A round plate, 2 mm thick, closes the front of a texture gun and is held at its centre by a stud; this part holds its lower edge down and lets it turn once slackened. Heights are from the spray axis: the plate's edge is at −10 mm, an M5 stud stands at −21.5, and the gun's flat front, on which the plate lies, reaches down to −27.5 and is 26 mm wide. A hand-turned nut with an 11 mm base presses on this part with 300 to 500 N. Openings up to 11.1 mm across spray past it, and splashes are rinsed off. Yearly need: 6,000.

The clip is a small lever: a heel on the gun's front, a toe on the plate, and the nut between them. Both faces and the step between them run straight across, so it is sawn from an extruded aluminium 6063-T6 profile, 26 mm long like the land, and drilled 5.5 mm for the stud.

The toe overlaps the plate by 3.5 mm and ends 6.5 mm below the axis, 0.95 mm short of the largest opening; its front corner is bevelled away from the spray. Between heel and toe the back is relieved by 0.5 mm, so that only the two ends bear.

The stud is close to the heel, so the toe gets only about a quarter of the nut's force, 4.75/18. At 500 N that is 132 N, and it bends the clip at the hole with 132 × 13.25/55 mm³ = 32 MPa. A thickness of 4.5 mm is ample.

The model, in CadQuery:

```python
"""Plate clip. x runs back from the gun's flat front, z up from the spray axis; the heel stands on the body, the toe on the plate."""

import cadquery as cq

M5_HOLE = 5.5
HEAD_BOTTOM = -27.5
FACE_HALF = 13
PLATE_T = 2
CLIP_Z, CLIP_T, CLIP_WIDTH, CLIP_TOE = -21.5, 4.5, 2 * FACE_HALF, -6.5
CLIP = [(0, HEAD_BOTTOM), (0, -25), (-0.5, -25), (-0.5, -11), (-PLATE_T, -11), (-PLATE_T, CLIP_TOE), (1.5 - CLIP_T, CLIP_TOE),
        (-CLIP_T, CLIP_TOE - 1.5), (-CLIP_T, HEAD_BOTTOM)]

clip = cq.Workplane("XZ").polyline(CLIP).close().extrude(CLIP_WIDTH / 2, both=True)
hole = cq.Workplane("YZ", origin=(0, 0, CLIP_Z)).circle(M5_HOLE / 2).extrude(CLIP_T, both=True)

result = clip.cut(hole)
```
